- Backbone of a lift column: keeps two guide rails and a ball screw parallel.
- Datum: column centre line (x), front face of the frame's two rear rails (y, forward), slot line of the lower one (z). The upper slot line is at z 705; both take M6 slot nuts.
- Guide rails, 20 wide: centres x ±87, rear faces y 12, z 65 to 665; ten M5 screws each, every 60 from z 85.
- Two screw-bearing housings: rear faces y 6, feet at z 48 and 621. M6 threads at x ±24, 7 and 24 above the foot; 6 mm dowels at x ±34, 15.5 above.
- Head plate: rear edge y 6; M6 threads at x ±30.5 and ±91.5, z 673.
- Two slotted uprights (M6) stand behind, at x ±83.5.
- Loads: 2,100 N peak along the screw; 640 N at each of four guide blocks in normal running.
- 200 yearly.

Parallelism decides this part. Every face that guides something belongs to one piece, milled from 6061 plate, 211 x 735 x 15 mm. The plate is released after roughing so that it can relax. Rail seats, shoulders and dowel holes are then finished in one set-up.

The seats are 12 mm thick, which gives the M5 rail screws a thread 2.4 diameters deep. Beside each seat a shoulder stands 3 mm proud, and the rail is pressed against it. Between the rails the plate is only 6 mm thick, which puts the bearing housings at their depth and saves mass. A full-thickness ledge crosses it near the bottom.

The uprights lie behind the rails, so their M6 heads are sunk 6.5 mm below the seats and the rails cover them. These screws sit midway between rail holes.

CAD program (CadQuery, mm):

```python
"""Back plate. Each guide rail lies against a shoulder on its raised seat; dowels set the ball screw's housings parallel to them.

The origin is the middle of the plate's lower rear edge, 19 below the lower slot line, and y points to the rear.
The heights in the constants count from the floor, where that slot line is at 85.
"""

import cadquery as cq

SIDES = (-1, 1)
CLEAR = {3: 3.4, 4: 4.5, 5: 5.5, 6: 6.6, 10: 11}
COUNTERBORE = {4: 8, 5: 10, 6: 11}
COUNTERSINK, HEAD_SINK = {4: 9, 6: 13.5}, 6.5
LIGHT_PRESS = 0.02
GRID = 40
HEIGHT = 745
FRAME_Z = 65
TOP_Z = FRAME_Z + HEIGHT
LOW_Z, HIGH_Z = FRAME_Z + GRID / 2, TOP_Z - GRID / 2
BACK_W, BACK_Z, WEB_T, PAD_T, PAD_X, PAD_START = 211, (66, 801), 6, 12, 73, 129
SHOULDER_T, LEDGE_Z, WEB_R = 15, (169, 177), 10.5
BACK_SCREW_XS = [(k - 1.5) * 61 for k in range(4)]
UPRIGHT_X = 83.5
UPRIGHT_SCREW_ZS = (200, 380, 500, 680)
GUIDE_X, GUIDE_Z, GUIDE_L = 87, 150, 600
GUIDE_W = 20
GUIDE_PITCH = 60
GUIDE_END = 20
GUIDE_HOLES = list(range(GUIDE_END, GUIDE_L, GUIDE_PITCH))
SUPPORT_H = 31
SUPPORT_SCREW_X = 24
SUPPORT_SCREW_ZS = (7, 24)
DOWEL_X = 34
DOWEL_D = 6
LOWER_Z = 133
UPPER_Z = 706
HEAD_Z = 752
HEAD_T = 12
SUPPORT_SCREWS = [(s * SUPPORT_SCREW_X, foot + z) for foot in (UPPER_Z, LOWER_Z) for s in SIDES for z in SUPPORT_SCREW_ZS]
SUPPORT_DOWELS = [(s * DOWEL_X, foot + SUPPORT_H / 2) for foot in (UPPER_Z, LOWER_Z) for s in SIDES]


def front(depth):
    """A workplane that looks to the front, `depth` before the rear face; its points are (x, height from the floor)."""
    return cq.Workplane("XZ", origin=(0, -depth, -BACK_Z[0]))


def rear():
    """The rear face; its points are (height from the floor, x)."""
    return cq.Workplane("ZX", origin=(0, 0, -BACK_Z[0]))


def symmetric(half):
    return half + [(-x, z) for x, z in reversed(half)]


def pad_corner(*heights):
    """Picks the edges at the pads' inner sides, at these heights from the floor."""
    def picked(edge):
        c = edge.Center()
        return abs(abs(c.x) - PAD_X) < 0.1 and any(abs(c.z + BACK_Z[0] - z) < 0.1 for z in heights)
    return picked


# Where the back plate is thin: above the ledge and below it.
side, low, high = BACK_W / 2 + 15, BACK_Z[0] - 15, BACK_Z[1] + 15
upper_field = symmetric([(PAD_X, LEDGE_Z[1]), (PAD_X, HEAD_Z), (side, HEAD_Z), (side, high)])
lower_field = symmetric([(side, low), (side, PAD_START), (PAD_X, PAD_START), (PAD_X, LEDGE_Z[0])])

plate = (
    cq.Workplane("XY")
    .box(BACK_W, SHOULDER_T, BACK_Z[1] - BACK_Z[0], centered=(True, False, False))
    .translate((0, -SHOULDER_T, 0))
    .cut(front(WEB_T).polyline(upper_field).close().extrude(SHOULDER_T - WEB_T))
    .cut(front(WEB_T).polyline(lower_field).close().extrude(SHOULDER_T - WEB_T))
)
plate = plate.edges("|Y").filter(pad_corner(*LEDGE_Z)).fillet(WEB_R)
plate = plate.edges("|Y").filter(pad_corner(PAD_START)).fillet(6)

# The rail seats
seat_x = (GUIDE_X - GUIDE_W / 2, BACK_W / 2 + 2)
seat_z = (PAD_START - 15, HEAD_Z + 15)
plate = plate.cut(
    front(PAD_T)
    .pushPoints([(s * sum(seat_x) / 2, sum(seat_z) / 2) for s in SIDES])
    .rect(seat_x[1] - seat_x[0], seat_z[1] - seat_z[0])
    .extrude(SHOULDER_T - PAD_T)
)

result = (
    plate
    .copyWorkplane(front(PAD_T))
    .pushPoints([(s * GUIDE_X, GUIDE_Z + z) for s in SIDES for z in GUIDE_HOLES])
    .hole(5)
    .copyWorkplane(front(PAD_T))
    .pushPoints([(s * UPRIGHT_X, z) for s in SIDES for z in UPRIGHT_SCREW_ZS])
    .cboreHole(CLEAR[6], COUNTERBORE[6], HEAD_SINK)
    .copyWorkplane(front(WEB_T))
    .pushPoints([(x, z) for x in BACK_SCREW_XS for z in (LOW_Z, HIGH_Z)])
    .cskHole(CLEAR[6], COUNTERSINK[6], 90)
    .copyWorkplane(rear())
    .pushPoints([(HEAD_Z + HEAD_T / 2, x) for x in BACK_SCREW_XS])
    .cskHole(CLEAR[6], COUNTERSINK[6], 90)
    .copyWorkplane(front(WEB_T))
    .pushPoints(SUPPORT_SCREWS)
    .hole(CLEAR[6])
    .copyWorkplane(front(WEB_T))
    .pushPoints(SUPPORT_DOWELS)
    .hole(DOWEL_D + LIGHT_PRESS)
)
```
